We need the spring leaves that cover the closing-stroke ports of a damper piston. Three identical ones lie on each other against the piston's flat lower face, so that is 4,500 a year. They are centred on an 8 mm post. The four ports are 4.5 mm holes on an 18.6 mm circle, and the bore round the piston is 30 mm.

Behind the leaves come a 19 mm backing disc and a 10 mm spacer, which clamps them at the middle. A plate stops their bending after 0.8 mm.

As the damper closes at 1 m/s, about 10 bar must bend them open. As it opens, up to 24 bar presses them on the ports, and they must seal. They flex at every bump, in oil, for the life of the unit, and the test bench must be able to trim the force.

Each leaf is a flat ring of hard spring-steel strip, laser cut and tumbled, because a burr would hold it off its seat.

The ports reach out to 23.1 mm diameter. At 25 mm the leaf overlaps them by 0.95 mm, and still by 0.8 mm when it has shifted by its play on the post. That leaves 2.5 mm to the bore for the oil to escape. The hole is 8.3 mm, which allows for the laser's tolerance.

Stiffness goes with thickness cubed, so three separate 0.1 mm leaves are nine times softer than one of 0.3 mm, and the bench can trim the force by swapping a leaf.

Thin leaves must still bridge the ports. If the three share 24 bar, each sees 0.8 MPa over a 2.25 mm radius: 1.24 × 0.8 × (2.25 / 0.1)² = 500 MPa with free edges, which hard strip bears.

CAD program (CadQuery, mm):

```python
"""Compression shim."""

import cadquery as cq

CUT_PLAY = 0.3
POST_D = 8
SHIM_D = 25
COMPRESSION_T = 0.1

d = SHIM_D
hole_d = POST_D + CUT_PLAY
h = COMPRESSION_T

result = cq.Workplane("XY").circle(d / 2).circle(hole_d / 2).extrude(h)
```
